Design the base of a sealed signal lamp that stands on top of an underwater robot. A clear cover screws onto it by hand, and a circuit board with lamps and a compass stands inside.

Interfaces, with heights from the base's underside:
- Foot below: 96 mm across; four M4 screws come up on a 52 mm circle, from the wet side.
- Cable connector: M12 x 1.5, 12 mm stud, from below on the axis, with its own O-ring.
- Cover: 88 outside, rim at 4 mm; sealing bore 81; inside thread M78 x 1.5 from about 20 to 33.
- Board: on three pillars 20 high with M3 studs of 6, on a 38 mm circle; board surface at about 37.

Conditions: 0.3 MPa of water outside, air inside, pool and sea. Nothing magnetic may sit near the compass. The cover must turn on without tools. Two a year.

The compass rules out magnetic steel, and the threads and pressure ask for metal, so this is anodised 6061, turned from a billet.

The floor is 17 mm thick. Pressure doesn't need that, but the threads do. The M4 holes come from the wet side and must stay blind; they stop more than 6 mm short of the dry side. The M3 holes for the pillars start from the top, between them, and the 12 mm connector stud finds its full thread in the middle.

A flange 96 across and 4 thick matches the foot and gives the cover's rim a seat. Above it come the O-ring groove and then the M78 thread, 10 long. Because the thread is smaller than the sealing bore, the cover slides over it, and the ring meets only smooth plastic. The groove's floor lies 1.65 under the cover's bore for a 2 mm cord, so the ring is squeezed 17.5%, light enough for turning by hand. Seal seat and thread are cut in one chucking, so they run true.

The model, in build123d:

```python
"""Beacon body: the base of the signal lamp.

z runs up, and the base's underside lies at z = 35, so take 35 off for the brief's heights.
The table of blind threads also serves other parts of the robot; only its "beacon body" threads are cut here.
"""

import math
from build123d import *

FINE = 1.5  # pitch of all threads from M12 up
PITCH = {3: 0.5, 4: 0.7, 5: 0.8, 6: 1, 12: FINE, 20: FINE}
RELIEF = 2 * FINE  # the groove in which an outside thread ends
GLAND = {2: (1.6, 2.7, 0.6), 2.5: (2, 3.3, 0.8), 3.5: (2.8, 4.7, 1.2)}  # O-ring cord: depth under the bore, width of the groove, rise of the lead-in
ENTRY = GLAND[2][2]
FIT = 0.08
PORT = 12
PLATE_T, INNER = 10, 135
BOW_X = -408
ARCH_LUGS = [(-129, 36), (152, 0)]
BULKHEAD_T = 12
BOW_WALL_X, BOW_WALL_Z, BOW_WALL_SCREWS = -284, (-130, 75), (40, -43, -115)
STERN_WALL_SCREWS = (-38, -100)
END_SCREWS = (0, 55)
WING_Z = -92
WING_SCREWS = (256, 322)
SKEG_SCREWS = (280, 296)
FRAME_THREAD = 17
BOW_FOAM_BOLTS = [(BOW_WALL_X + BULKHEAD_T / 2, y) for y in (-80, 80)]
CAP_T = 12
HUB_H = 41
HUB_SCREW_R = 73
COVER_SCREW_R = 60.5
TRAY_T = 2
TRAY_HALF = 82
BLOCK = 20
TRAY_SCREW = (TRAY_HALF - TRAY_T - BLOCK / 2, -37)
DRIVER_R = 79
DRIVER_HOLES = [(-18.5, 0), (18.5, 0)]
DRIVER_ANGLES = (135, 180, 90, 45, 0)
REAR_BORE_R = 24
FRONT_BORE_R = 21.5
STRUT_Z = 83
STRUT_ANGLES = (90, 210, 330)
PLUG_SCREW = 5
PLUG_ANGLES = (30, 150, 270)
CLAMP_STEM = (-16, 4)
CLAMP_JAW = (24, -38)
PINCH_Y = -29.5
CAN_BORE_R = 21
PORT_CAP_T = 12
PORT_CAP_SCREW_X = 17
CAN_ANGLES = (25, 155, 270)
TRIM_PITCH = 36
BEACON_FLANGE_R = 48
BEACON_FOOT_H = 35
BEACON_FLANGE_T = 4
BEACON_SEAT_R, BEACON_SEAL, BEACON_THREAD, BEACON_THREAD_Z, BEACON_FLOOR = 40.5, 41, 78, (56, 66), 52
BEACON_GLAND = 1.65
BEACON_SCREW_R = 26
BEACON_POST_R = 19
FOOT_W = 30
FOOT_SCREWS = (30, -15)
HOLDER_T = 12
HOLDER_REACH = 18
DOWN = (Align.CENTER, Align.CENTER, Align.MAX)


def polar(r, angle):
    return r * math.cos(math.radians(angle)), r * math.sin(math.radians(angle))


def facing(point, way):
    """The place of a hole or screw whose mouth looks that way."""
    return Location(Plane(origin=point, z_dir=way))


def on_circle(r, z, count, start=0, way=1):
    return [facing((*polar(r, start + 360 * k / count), z), (0, 0, way)) for k in range(count)]


def radial(r, z, angles):
    return [facing((*polar(r, a), z), (*polar(1, a), 0)) for a in angles]


def bored(d, depth):
    Cylinder(d / 2, depth, align=DOWN, mode=Mode.SUBTRACT)


def tapped(m, depth):
    """A blind thread, with three pitches of its core hole beyond it."""
    bored(m, depth)
    bored(m - PITCH[m], depth + 3 * PITCH[m])


def tap_all(threads):
    for m, depth, places in threads:
        with Locations(*places):
            tapped(m, depth)


def half_section(*corners):
    """The half section (r, z) of a round piece; a third number chamfers that corner, or rounds it if negative."""
    with BuildSketch(Plane.XZ) as sketch:
        Polygon(*[c[:2] for c in corners], align=None)
        for r, z, *size in corners:
            if size:
                corner = sketch.vertices().sort_by_distance((r, z, 0))[0]
                chamfer(corner, size[0]) if size[0] > 0 else fillet(corner, -size[0])
    return sketch.sketch


def groove(bore_r, z, cord, depth=None):
    """The corners of an O-ring groove, from z upward, on a spigot that goes into that bore."""
    root, width = bore_r - (depth or GLAND[cord][0]), GLAND[cord][1]
    return [(bore_r - FIT, z), (root, z), (root, z + width), (bore_r - FIT, z + width)]


PINCH = facing((CLAMP_JAW[0], PINCH_Y, 0), (1, 0, 0))
SIDE_PLATE_EDGE = ([facing((BOW_X, z, PLATE_T / 2), (-1, 0, 0)) for z in END_SCREWS] + [facing((x, z, PLATE_T / 2), (0, 1, 0)) for x, z in ARCH_LUGS]
                   + [facing((x, WING_Z - PLATE_T, PLATE_T / 2), (0, 1, 0)) for x in WING_SCREWS])
PAYLOAD_THREADS = [facing((s * TRIM_PITCH / 2, BOW_WALL_Z[0], BULKHEAD_T / 2), (0, -1, 0)) for s in (-1, 1)]
BOW_WALL_EDGE = ([facing((s * INNER, z, BULKHEAD_T / 2), (s, 0, 0)) for s in (-1, 1) for z in BOW_WALL_SCREWS]
                 + [facing((y, BOW_WALL_Z[1], BULKHEAD_T / 2), (0, 1, 0)) for _, y in BOW_FOAM_BOLTS] + PAYLOAD_THREADS)
STERN_WALL_EDGE = [facing((s * INNER, z, BULKHEAD_T / 2), (s, 0, 0)) for s in (-1, 1) for z in STERN_WALL_SCREWS]
SKEG_EDGE = [facing((x, WING_Z - PLATE_T, PLATE_T / 2), (0, 1, 0)) for x in SKEG_SCREWS]
DRIVERS = [Location(Plane(origin=(*polar(DRIVER_R, 180 - a), 0), x_dir=(*polar(1, 270 - a), 0), z_dir=(0, 0, -1))) for a in DRIVER_ANGLES]
CAP_THREADS = [(4, 6.5, on_circle(HUB_SCREW_R, CAP_T, 6, 30)),
               (3, 6.5, [d * Pos(x, y) for d in DRIVERS for x, y in DRIVER_HOLES]), (4, 7.1, [facing((s * TRAY_SCREW[0], TRAY_SCREW[1], 0), (0, 0, -1)) for s in (-1, 1)])]
HUB_THREADS = on_circle(COVER_SCREW_R, HUB_H, 4, 30)
CABLE_CAP_THREADS = radial(REAR_BORE_R + ENTRY, PLUG_SCREW, PLUG_ANGLES)
NOSE_THREADS = radial(FRONT_BORE_R + ENTRY, STRUT_Z, STRUT_ANGLES)
PORT_CAP_THREADS = radial(CAN_BORE_R + ENTRY, PLUG_SCREW, CAN_ANGLES)
PORT_CAP_MOUNTS = on_circle(PORT_CAP_SCREW_X, -PORT_CAP_T, 2, way=-1)
BEACON_HOLES = on_circle(BEACON_SCREW_R, BEACON_FOOT_H, 4, 45, way=-1)
BEACON_POSTS = on_circle(BEACON_POST_R, BEACON_FLOOR, 3, 0)
FOOT_THREADS = [facing((0, z, FOOT_W / 2), (1, 0, 0)) for z in FOOT_SCREWS]
HOLDER_THREAD = facing((0, -HOLDER_REACH, HOLDER_T / 2), (0, -1, 0))
PINCH_THREAD = PINCH * Pos(0, 0, CLAMP_STEM[1] - CLAMP_JAW[0])
BLIND_THREADS = {  # size, depth, places
    "side plate": [(5, FRAME_THREAD, SIDE_PLATE_EDGE)], "bow bulkhead": [(5, FRAME_THREAD, BOW_WALL_EDGE)], "stern bulkhead": [(5, FRAME_THREAD, STERN_WALL_EDGE)],
    "clamp": [(4, 15.5, [PINCH_THREAD])], "end cap": CAP_THREADS, "hub": [(4, 9.5, HUB_THREADS)], "cable cap": [(3, 8, CABLE_CAP_THREADS)], "nose": [(3, 9, NOSE_THREADS)],
    "port cap": [(3, 8, PORT_CAP_THREADS), (4, 9.5, PORT_CAP_MOUNTS)], "beacon body": [(4, 8.5, BEACON_HOLES), (3, 7, BEACON_POSTS)],
    "mast foot": [(5, 11.5, FOOT_THREADS)], "hydrophone holder": [(4, 11, [HOLDER_THREAD])], "skeg": [(5, FRAME_THREAD, SKEG_EDGE)]}

flange, seat, (z0, z1), crest = BEACON_FOOT_H + BEACON_FLANGE_T, BEACON_SEAT_R - FIT, BEACON_THREAD_Z, BEACON_THREAD / 2
with BuildPart() as body:
    revolve(half_section((PORT / 2, BEACON_FOOT_H), (BEACON_FLANGE_R, BEACON_FOOT_H, 0.6), (BEACON_FLANGE_R, flange, 0.6), (seat, flange), *groove(BEACON_SEAT_R, BEACON_SEAL, 2, BEACON_GLAND),
                         (seat, z0 - RELIEF, 0.8), (crest - 1.2, z0 - RELIEF), (crest - 1.2, z0), (crest, z0), (crest, z1, 1), (34, z1, 0.5), (34, BEACON_FLOOR), (PORT / 2, BEACON_FLOOR)))
    tap_all(BLIND_THREADS["beacon body"])

result = body.part
```
